After winding, each stator slot of our servo motor has to be shut toward the rotor, and the two coils that share it kept apart: they belong to different phases on a 670 V link.

The slot is symmetrical about a radial line. It is lined with 0.25 film, which lies 0.03 off the steel and has lips 1.8 long under the tooth tips. The steel slot is 5.97 wide at 26.6 from the axis and 10.74 at its floor, 35.5 from the axis. Inward of 26.6 the tooth tips narrow it in a straight slant to a mouth 1.8 wide, at 25.6 from the axis. The coils begin 27.8 out along their teeth and leave a gap of 1.26 between them. The stack is 36 long, and the coil heads stand 9.1 beyond each end. Other parts lie directly on the coil heads.

The piece is pushed in lengthwise, then soaked in resin and baked. 36,000 a year.

One constant section does both jobs, so I draw a profile and saw it to length. Glass-reinforced polyester insulates, stays stiff when warm and takes the resin.

The head fills the space between the liner's lips and the coils. It rests on the lips and the start of the legs with 0.05 of play, so it cannot drop out of the mouth and the wire cannot creep past it.

From the head a blade 1 mm thick runs outward between the coils, leaving 0.13 on each side in the 1.26 gap. It reaches to 35.17 from the axis, just short of the liner's back, so the phases are parted over the slot's full depth.

They also lie side by side where they leave the stack. The wedge is therefore 54 long, almost the 54.2 from coil head to coil head, and so stays clear of what lies on them.

CAD program (build123d, mm):

```python
"""Slot wedge."""

from math import atan2, cos, degrees, dist, radians, sin, tan
from build123d import *

CORE_DRAFT = 3
SLOTS = 12
TOOTH_W = 8
SLOT_FLOOR = 35.5
SLOT_MOUTH = 1.8
TIP_TOP = 25.6
TIP_ROOT = 26.6
SLOT_ANGLE = 360 / SLOTS
LINER_T = 0.25
LINER_PLAY = 0.03
LINER_LIP = 1.8
COIL_IN = 27.8
BLADE_T, WEDGE_L, WEDGE_PLAY = 1, 54, 0.05  # a wedge shuts each slot, and its blade parts the two phases there from head to head


def polar(r, angle):
    return r * cos(radians(angle)), r * sin(radians(angle))


def swung(x, y, angle):
    """A point turned about z."""
    return tuple(Vector(x, y).rotate(Axis.Z, angle))[:2]


def rounded(corners):
    """A polygon of (x, y) or (x, y, radius) corners."""
    with BuildSketch() as sketch:
        Polygon(*[c[:2] for c in corners], align=None)
        for radius in sorted({c[2] for c in corners if len(c) > 2}):
            spots = [c[:2] for c in corners if c[2:] == (radius,)]
            fillet([v for v in sketch.vertices() if any(dist(s, (v.X, v.Y)) < 1e-6 for s in spots)], radius)
    return sketch.sketch


def slope(depth, draft=CORE_DRAFT):
    return depth * tan(radians(draft))


def slot_half_width(x):
    """Half the width of a slot, x from the axis; the teeth have parallel sides."""
    return x * tan(radians(SLOT_ANGLE / 2)) - TOOTH_W / 2 / cos(radians(SLOT_ANGLE / 2))


LIP_FOLD = degrees(atan2(slot_half_width(TIP_ROOT) - SLOT_MOUTH / 2, TIP_ROOT - TIP_TOP)) - SLOT_ANGLE / 2


def wedge_corners():
    """The head lies on the liner's lips and legs, under both coils; the blade reaches the liner's back."""
    gap, lean = LINER_PLAY + LINER_T + WEDGE_PLAY, SLOT_ANGLE / 2
    root = swung(TIP_ROOT, slot_half_width(TIP_ROOT), -lean)[0]
    knee, wing = (swung(x, -TOOTH_W / 2 - gap, lean) for x in (root + gap * tan(radians(LIP_FOLD / 2)), COIL_IN - WEDGE_PLAY))
    lip = [a - b for a, b in zip(knee, polar(LINER_LIP, lean + LIP_FOLD))]
    side = [lip, knee, wing, (wing[0] + slope(wing[1] - BLADE_T / 2, lean), BLADE_T / 2), (SLOT_FLOOR - gap, BLADE_T / 2)]
    return [(x, -y) for x, y in side] + [(x, y) for x, y in side[::-1]]


section = rounded(wedge_corners())
with BuildPart() as wedge:
    extrude(section, amount=WEDGE_L / 2, both=True)

result = wedge.part
```
